- Passes the pull of an M6 cap screw into a track wheel and so clamps the wheel on its axle.
- It lies in a counterbore of the wheel, 15 mm in diameter and 3 mm deep.
- In the middle of that seat is the axle's bore, up to 12 mm across, so only the rim is supported.
- The axle ends 0.5 mm below the seat. The washer must not bend down onto it, or the wheel comes loose.
- The screw's head is 10 mm across. Tightened with 5 N·m, it pulls with about 4.2 kN.
- The screw is 12 mm long and should keep at least 8 mm in the axle.
- It sits on the outside of the robot, in dirt and splashes.
- 160 pieces a year.

A standard M6 washer would drop into the 12 mm bore or bend, so this one is made: turned and parted from stainless 303 bar, which needs no coating against the splashes.

The outside is 14.7 mm, which fits the counterbore with 0.3 mm to spare and rests on a band 1.35 mm wide round the bore. The hole is 6.6 mm.

Thickness is the real choice. The head presses at up to 10 mm diameter and the support begins at 12 mm, so the washer works as a small bent plate. At 2.5 mm I estimate about 210 MPa and a sag of 0.02 mm, to be tested; the gap to the axle is 0.5 mm. The screw then enters the axle by 12 − 2.5 − 0.5 = 9 mm. The washer also stays 0.5 mm below the counterbore's edge. Its outer top edge is broken by 0.3 mm.

The part in build123d (millimetres):

```python
"""Wheel washer."""

from build123d import *

BREAK = 0.3  # broken edge
CLEAR = {2.5: 2.9, 3: 3.4, 4: 4.5, 6: 6.6}  # clearance holes by thread
WASHER_D = 14.7
WASHER_T = 2.5


def half_section(*corners):
    """The sketch of a turned piece, from its corners (radius, height) or (radius, height, chamfer)."""
    with BuildSketch(Plane.XZ) as section:
        Polygon(*[corner[:2] for corner in corners], align=None)
        for r, z, size in (corner for corner in corners if len(corner) == 3):
            chamfer(section.vertices().sort_by_distance((r, z, 0))[0], size)
    return section.sketch


with BuildPart() as washer:
    revolve(half_section((CLEAR[6] / 2, 0), (WASHER_D / 2, 0), (WASHER_D / 2, WASHER_T, BREAK), (CLEAR[6] / 2, WASHER_T)), Axis.Z)

result = washer.part
```
